- Job: the front or rear member of a desktop laser engraver's base. It ties two side rails together and stands on two feet.
- Datum: the middle of its length.
- Above: side rails 20 mm wide rest on it, centred 284.5 mm to each side.
- Below: feet 23 mm across, centred under the side rails.
- Outer face: a joining plate at each end is held at 264.5 and 284.5 mm from the middle, in line along the rail.
- Top of the rear one: a controller held at two points 120 mm apart, near the middle. Plugging in leads presses there with up to 20 N.
- The builder must be able to shift every attachment along the rail while squaring the frame.
- No piece longer than 680 mm. Indoors.
- 6,000 a year.

Attachments on three faces, all adjustable along the length, call for a slotted profile. I take stock 20 x 20 V-slot in 6063-T6, sawn and anodised. Slot nuts slide in from the ends, so the rail needs no drilled or tapped hole.

The length is 600 mm. That leaves 15.5 mm beyond each side rail's centre, so a foot of 11.5 mm radius does not stick out past the rail's end.

The side rails stand right over the feet, so their load does not bend this piece. Only the 20 N at the controller does. Counting just the four lips of the top and bottom faces, 4 x 5.4 x 1.8 x 9.1² ≈ 3,200 mm⁴, it sags less than 0.35 mm over 569 mm. A deeper profile would add mass for nothing.

The slots are 9.2 mm wide at the mouth and 6.2 mm at the throat, with room 11 mm wide behind lips 1.8 mm thick.

The part in CadQuery (millimetres):

```python
"""Cross rail."""

import cadquery as cq

GRID = 20
RAIL_L = 600
RAIL_EDGE_R = 1
SLOT_MOUTH = 9.2
SLOT_THROAT = 6.2
SLOT_LIP = 1.8
SLOT_ROOM = 11
SLOT_DEPTH = 6
SLOT_FLOOR = 6
SLOT_MARK = 0.3  # centre line in the slot's floor
RAIL_BORE = 4.2  # core size of M5


def both_sides(half):
    """The right half of an outline, from the bottom up, and its mirror image."""
    return [*half, *[(-x, y) for x, y in reversed(half)]]


face = GRID / 2
slot_outline = both_sides([
    (SLOT_MARK, face - SLOT_DEPTH),
    (SLOT_FLOOR / 2, face - SLOT_DEPTH),
    (SLOT_ROOM / 2, face - SLOT_DEPTH + (SLOT_ROOM - SLOT_FLOOR) / 2),
    (SLOT_ROOM / 2, face - SLOT_LIP),
    (SLOT_THROAT / 2, face - SLOT_LIP),
    (SLOT_THROAT / 2, face - (SLOT_MOUTH - SLOT_THROAT) / 2),
    (SLOT_MOUTH / 2, face),
]) + [(0, face - SLOT_DEPTH - SLOT_MARK)]
slot = cq.Workplane("XY").polyline(slot_outline).close().extrude(RAIL_L / 2, both=True)

rail = (
    cq.Workplane("XY")
    .box(GRID, GRID, RAIL_L)
    .edges("|Z")
    .fillet(RAIL_EDGE_R)
    .faces(">Z")
    .workplane(origin=(0, 0, 0))
    .hole(RAIL_BORE)
)
for turn in (0, 90, 180, 270):
    rail = rail.cut(slot.rotate((0, 0, 0), (0, 0, 1), turn))

result = rail
```
